A robot's cable harness rises through the floor of its turning column, and twists and rubs there each time the column swings. We need a lining for that hole.

- Hole: bored 80 mm in an iron floor 18 mm thick, open from above and below.
- Harness: a sleeved bundle of 29 mm that wanders in the hole as the column turns up to 185° each way.
- A bracket's foot passes 10 mm above the floor, starting 22 mm from the hole's centre, and rests on a pad that begins 48 mm from it.
- It must not turn or work loose, and no edge may touch the harness.
- Dry, indoors, some dust. 300 a year.

The harness must slide without being cut, so the bush is acetal: slippery, and softer than the cable sleeve's usual enemy, a cast edge. At 300 a year it is turned from stock tube with a 60 mm bore, which is opened to 64 mm. That is over twice the bundle's diameter and leaves it room to wander.

The wall is 8 mm, which allows a 6 mm radius at both mouths, where the harness bends over the edge. The outside is 80.2 mm for the 80 mm hole. That press fit holds it against turning, without screws. A 90 mm flange, 6 mm thick, stops it on the floor, passes 4 mm under the bracket and ends 3 mm before its pad. The body goes 17 mm down, 1 mm less than the floor, so nothing stands out below.

CAD program (OpenSCAD, mm):

```openscad
// Cable bush.

$fn = 192;

LEAD = 0.5;  // lead-in chamfer

ACETAL_PRESS = 0.2;
CABLE_WAY_D = 80;
CABLE_BUSH_LIP = 6;

start = -17;
end = 6;
body_r = (CABLE_WAY_D + ACETAL_PRESS) / 2;
flange_r = 90 / 2;
r = 64 / 2;

// Points of an arc about centre, from angle a to angle b.
function arc(centre, radius, a, b, n = 24) =
    [for (i = [0:n])
        let (t = a + (b - a) * i / n)
        centre + radius * [cos(t), sin(t)]];

// Corners (radius, z): the outside upwards, then the rounded bore downwards.
module profile() {
    lip = CABLE_BUSH_LIP;
    polygon(concat(
        [
            [body_r - LEAD, start],
            [body_r, start + LEAD],
            [body_r, 0],
            [flange_r - LEAD, 0],
            [flange_r, LEAD],
            [flange_r, end - LEAD],
            [flange_r - LEAD, end]
        ],
        arc([r + lip, end - lip], lip, 90, 180),
        arc([r + lip, start + lip], lip, 180, 270)
    ));
}

rotate_extrude()
    profile();
```
